In a small servo, the position sensor's shaft must turn exactly with the steel output gear, and also steadies that gear from below. This part joins the two. Zero height is the gear's lower face.

- Gear pocket: 3.2 mm round with a flat 1.3 mm from the axis, 3.75 mm deep. Its mouth has a notch 0.8 mm high, opposite the flat.
- Sensor shaft: steel, 1.6 mm, ending at 3.55 mm. Above 1.95 mm it has a flat 0.5 mm from the axis, on the same side as the pocket's; the flat runs out in a ramp down to 1.65 mm.
- No play between gear and shaft, over the pocket's band of ±0.034 mm.
- A steel pinion turns just below, its top at -0.10 mm. The part must meet it before the gear does, and take a push on the servo's arm.
- Side load up to about 65 N at the hardest stall.
- 100,000 a year.

Zero play between two steel parts would need costly fits, so I put a slightly springy piece between them: an acetal moulding, pressed in. Its round is 3.27 mm, 0.07 mm over the pocket, which closes the 1.6 mm bore onto the shaft. Both flats are tight by 0.04 mm, so the sensor follows the gear in either direction.

The bore stays round for its first 2.2 mm. The shaft bends most at the mouth, and full roundness there spreads the side load. On the flat's side the shaft itself is round only up to 1.7 mm from the foot, so behind the 0.3 mm lead-in 1.4 mm bears: 65 / (1.6 x 1.4) = 29 MPa, under half of acetal's yield strength of about 65 MPa. The inner flat begins above the 2.2 mm.

The foot stands 0.05 mm below the gear and is the thrust face; acetal slides well on greased steel. Pressing squeezes the part longer by an estimated 0.05 mm, so I mould it 3.75 mm long to end up at 3.8. It is gated at the side of the foot, where the stub of the gate falls into the pocket's notch. Lead-ins at both ends help the pressing.

CAD program (build123d, mm):

```python
"""Shaft insert. Couples the output gear to the potentiometer's shaft; its foot is the thrust face on the pinion below. Here z = 0 is the foot, 0.05 mm below the gear's lower face"""

from build123d import *

LEAD_IN = 0.3
LEAD_R = 0.15
INSERT_D, INSERT_FLAT, INSERT_L, INSERT_ROUND_L = 3.2, 1.3, 3.8, 2.2  # its bore is round at the mouth, where the shaft bends most
FLAT_TIGHT = 0.04  # both of its flats are squeezed by this, so the wiper follows the horn without play
INSERT_TIGHT = 0.07
INSERT_GROWTH = 0.05  # it lengthens as it is pressed in, and is moulded so much shorter
POT_SHAFT_D = 1.6
POT_FLAT = 0.5


def turned(outline):
    """A body of revolution about z from (radius, z) points."""
    with BuildPart() as body:
        with BuildSketch(Plane.XZ):
            Polygon(*outline, align=None)
        revolve(axis=Axis.Z)
    return body.part


def flatted(d, flat):
    """A circle with a flat toward -x, so far from its centre."""
    with BuildSketch() as end:
        Circle(d / 2)
        with Locations((-flat, 0)):
            Rectangle(d, 2 * d, align=(Align.MAX, Align.CENTER), mode=Mode.SUBTRACT)
    return end.sketch


outside, r = flatted(INSERT_D + INSERT_TIGHT, INSERT_FLAT + FLAT_TIGHT), POT_SHAFT_D / 2
bore = turned([(0, 0), (r + LEAD_R, 0), (r, LEAD_IN), (r, INSERT_L), (0, INSERT_L)])
with BuildPart() as socket:
    add(bore)
    with Locations((FLAT_TIGHT - POT_FLAT, 0, INSERT_ROUND_L)):
        Box(r, INSERT_D, INSERT_L, align=(Align.MAX, Align.CENTER, Align.MIN), mode=Mode.SUBTRACT)
with BuildPart() as insert:
    extrude(outside, amount=INSERT_L - INSERT_GROWTH - LEAD_IN, dir=(0, 0, 1))
    extrude(insert.faces().sort_by(Axis.Z)[-1], amount=LEAD_IN, taper=20)
    add(socket.part, mode=Mode.SUBTRACT)

result = insert.part
```
